The wrist joint of a robot arm needs a body that holds its drive and sits on the end of the forearm tube, beside the tube's line. From the joint's axis and the drum's drive-side face: the drive enters there with an 84 mm spigot, 3 mm long, and eight M3 screws on a 90 mm circle; a 100 mm cover closes the other end, 88 mm away, with four M3 on the same circle. Inside, the drive is up to 74 mm across, and leads run down the wall, up to 43.5 mm from the axis. The forearm tube, 55 mm outside and 52 mm inside, ends 52 mm from the axis, its centre line 55 mm to the side and 44 mm from the face; three leads pass from it into the body. A collar clamps the tube's end, and an M5 screw goes through both, 12.5 mm from that end, on the side away from the joint's axis. Peak torque is 110 N m, in rain. Yearly number: 100.

A cylinder and a tube socket meet off-centre here, with one hollow running into the other. Milled from a block, most of the metal would be chips, and the curled outside would take long with a ball cutter. I have it investment-cast in A356 and mill only the faces, bores and threads.

The drum is 100 mm outside with a 3 mm wall. Eight ribs inside take the drive's screws. Four of them stop after 17 mm, and only the four under the cover's screws go on to the other end, which leaves room for the leads. The opening to the tube cuts through one of these four, clear of its threads.

The socket curls into the drum's side, so the load flows round the wall. The way for the leads follows the curl and leaves it a wall of 4.6 mm. A straight way would leave the curl solid, up to 27 mm thick beside the 3 mm wall; it would freeze last and draw pores. A steel core couldn't be drawn out of this bend, so the foundry forms it in the wax with a soluble one. A quarter turn round, the hollow curl and the drum's wall above and below it have a section modulus of about 1,150 mm³. Even if they took the whole peak torque in bending, without the drum's far side, they would see 110,000 / 1,150 = 96 MPa. The socket ends in a spigot 51.6 mm thick and 50 mm long. That leaves 0.2 mm all round for adhesive in the tube, and a threaded M5 hole takes a pinning screw as well. With its 45.8 mm bore for the leads, the spigot sees 110,000 / 5,120 = 21 MPa at the peak. The M5 hole lies on its most strained side, and at the hole's edge this can triple to 64 MPa. A356 yields at about 165 once the foundry has heat-treated it to T6.

CAD program (CadQuery, mm):

```python
"""Small drum. Its drive-side face lies at z = 9."""

import cadquery as cq

TUBE_WALL = 1.5
SOCKET_WALL, BOND_GAP = 4.6, 0.4  # the spigots are bonded into the tubes

# wrist pitch, round a size 20 strain-wave set
drum, wall, ribs, rib_circle, rib_d, rib_m, pilot = 100, 3, 8, 90, 7, 3, 84
start, end = 9, 97
tube, offset, socket, spigot, collar = 55, 55, 52, 50, 25
SHORT_RIB = 17
PITCH = {3: 0.5}
CORE = {3: 2.5}

middle = round((start + end) / 2)
spigot_d = tube - 2 * TUBE_WALL - BOND_GAP


def curl(radius, angle, length):
    """A round bar along the tube's axis that curls into the drum."""
    mouth = cq.Plane(origin=(0, offset, middle), xDir=(0, 0, 1), normal=(1, 0, 0))
    reach = tube / 2 + 1
    bend = cq.Workplane(mouth).circle(radius).revolve(angle, (0, reach), (1, reach))
    return bend.union(cq.Workplane(mouth).circle(radius).extrude(length))


def drum_room():
    """The inside of a drum, between the ribs that take its screws; only the four under the cover's screws run its whole length."""
    floor = cq.Workplane("XY", origin=(0, 0, start))
    long_ribs = floor.polarArray(rib_circle / 2, 0, 360, 4).circle(rib_d / 2).extrude(end - start)
    short_ribs = floor.polarArray(rib_circle / 2, 45, 360, 4).circle(rib_d / 2).extrude(SHORT_RIB)
    return floor.circle(drum / 2 - wall).extrude(end - start).cut(long_ribs).cut(short_ribs)


def tap(plane, count, m, depth):
    """Threads at their major diameter, drilled three pitches deeper, along the plane's normal."""
    drilled = depth + round(3 * PITCH[m])
    hole = (
        cq.Workplane("XZ")
        .polyline([
            (0, 0), (m / 2, 0), (m / 2, depth), (CORE[m] / 2, depth),
            (CORE[m] / 2, drilled), (0, drilled + 0.3 * CORE[m]),
        ])
        .close()
        .revolve(360, (0, 0), (0, 1))
        .val()
    )
    return (
        cq.Workplane(plane)
        .polarArray(rib_circle / 2, 0, 360, count)
        .eachpoint(lambda place: hole.moved(place), useLocalCoordinates=True)
    )


# The solid outside of a drum: the tube's socket passes it off-centre and curls into it.
body = (
    curl(tube / 2, 135, socket)
    .union(cq.Workplane("XY", origin=(0, 0, start)).circle(drum / 2).extrude(end - start))
    .union(cq.Workplane("YZ", origin=(socket, offset, middle)).circle(spigot_d / 2).extrude(spigot))
)

# The cable way follows the socket's curl, so that the wall is even, and ends inside the drum, just short of a long rib.
socket_room = curl(tube / 2 - SOCKET_WALL, 116, socket + spigot)

drive_side = cq.Plane(origin=(0, 0, start), xDir=(1, 0, 0), normal=(0, 0, 1))
cover_side = cq.Plane(origin=(0, 0, end), xDir=(1, 0, 0), normal=(0, 0, -1))

# The screw that pins collar, tube and spigot
pin = (
    cq.Workplane("XZ", origin=(socket + collar / 2, offset + tube / 2, middle))
    .circle(5 / 2)
    .extrude(7)
)

shell = (
    body.cut(drum_room())
    .cut(socket_room)
    .cut(cq.Workplane(drive_side).circle(pilot / 2).extrude(4))
    .cut(tap(drive_side, ribs, rib_m, 11))
    .cut(tap(cover_side, 4, rib_m, 11))
    .cut(pin)
)

result = shell
```
